The filling lid of a 300 L spray tank leaks when the machine tilts unless something seals it. The lid screws down by hand, 8 mm per turn, onto a plastic neck. The neck's top is flat from 200 to 224 mm diameter. The lid's underside is flat above it, inside a skirt with a bore of 229. A filling basket hangs in the neck, and its rim, 208 across and 1.5 thick, lies on the neck's top and must not hold the lid off.

The seal should stay in the lid when it comes off. It meets pesticides, sun and frost, and mouldings that are never quite flat. There is no pressure beyond sloshing. 300 a year.

With hand force and mouldings that aren't flat, the seal has to be soft and thick. Closed-cell EPDM foam of 4 mm gives way easily, takes up no water and stands sun and frost. Spray oils and the solvents in some pesticides swell it, so splashes are wiped off and a swollen ring is replaced. A flat ring of it is cut from sheet on a steel-rule die, which costs little for 300 a year.

The inside is 210 mm, so the ring goes round the basket's rim with 1 mm to spare instead of lying on it. The outside is 230, which is 1 mm more than the lid's bore, so the ring centres itself when it is pressed in. That alone won't keep it there when the lid comes off: 1 mm is only 0.4% of the ring, and soft foam is cut no closer than that and shrinks with age. So the sheet is bought with a self-adhesive back, and the ring is stuck to the lid's underside. The adhesive is a modified acrylic for low-energy plastics, because common acrylic holds poorly on polypropylene, the lid's material. The lid is wiped with alcohol before the ring goes in, and again whenever a ring is replaced.

Screwed down, it is squeezed by 1.5 mm to 2.5. That is more than a third of its thickness, enough to follow an uneven neck, and the lid still clears the basket's 1.5 mm rim by 1 mm.

The part in CadQuery (millimetres):

```python
"""Lid gasket. Its face at z = 4 is self-adhesive and sticks to the lid."""

import cadquery as cq

LID_BORE = 229
GASKET_T = 4
GASKET_D = (210, LID_BORE + 1)

bore, outside = GASKET_D
result = cq.Workplane("XY").circle(outside / 2).circle(bore / 2).extrude(GASKET_T)
```
